In a cable lug of 6061-T6 that runs at up to 90 °C, this screw clamps stranded cable of 5.9 to 17.3 mm against the floor of a 19 mm bore and must stay tight as the lug warms and cools. Measured from the bore's axis, the lug's 11/16-16 UN thread is whole from 9.5 to 13.8 mm up, a 140° conical seat with a 15.9 mm mouth lies 7 mm down, a wall rises 12.5 mm to one side of the screw's axis, and a cover lies 43 mm up; the screw must open the whole bore without leaving its thread, and run down to the seat. A 5/16 in hexagon key turns it from above with 31 N m, which gives 8.9 kN of thrust, and the maker, who has no heat treatment, needs 200,000 a year.

The wall 12.5 mm away leaves no room for a 24 mm hexagon head, so the screw is headless, with a socket 8 mm across flats and 9 mm deep. It is 6061-T6 like the lug, so both expand alike. At 200,000 a year it is cold headed, socket included, and its thread is rolled. The wire is already T6, since nothing can be hardened afterwards; sockets need checking for cracks.

The tip is a shallow oval, 1.2 mm high, with a 0.8 mm chamfer. Full thread therefore starts 2 mm up, and with the bore wide open 13.8 − 9.5 − 2 = 2.3 mm, or 1.5 turns, still hold. The oval's 15.9 mm edge lands on the seat.

At 22.2 mm long, the seated screw still has 3.3 mm of full thread in the whole part of the lug's thread. Below the socket 13.2 mm stays solid. Tin plating protects the contact face.

The part in CadQuery (millimetres):

```python
"""Wire screw. The origin is the middle of the top face; the tip points to -z."""

import math

import cadquery as cq

THREAD_D = 17.46
SCREW_L, SCREW_CHAMFER = 22.2, 1.2
SCREW_FACE_D = THREAD_D - 2 * SCREW_CHAMFER
SOCKET_AF, SOCKET_DEPTH, SOCKET_SINK_D = 8, 9, 11.1
TIP_L, TIP_CHAMFER = 1.2, 0.8
TIP_D = THREAD_D - 2 * TIP_CHAMFER
TIP_R = (TIP_D**2 / 4 + TIP_L**2) / (2 * TIP_L)
diameter = THREAD_D

r, face_r, tip_r, sink_r = diameter / 2, SCREW_FACE_D / 2, TIP_D / 2, SOCKET_SINK_D / 2
end = TIP_L - SCREW_L
half_angle = math.asin(tip_r / TIP_R) / 2
tip_mid = (TIP_R * math.sin(half_angle), TIP_R * (1 - math.cos(half_angle)) - SCREW_L)

screw = (
    cq.Workplane("XZ")
    .moveTo(0, -SCREW_L)
    .threePointArc(tip_mid, (tip_r, end))
    .lineTo(r, end + r - tip_r)
    .lineTo(r, face_r - r)
    .lineTo(face_r, 0)
    .lineTo(sink_r, 0)
    .lineTo(0, -sink_r)
    .close()
    .revolve(360, (0, 0, 0), (0, 1, 0))
)
socket = cq.Workplane("XY").polygon(6, SOCKET_AF / math.cos(math.pi / 6)).extrude(-SOCKET_DEPTH)

result = screw.cut(socket)
```
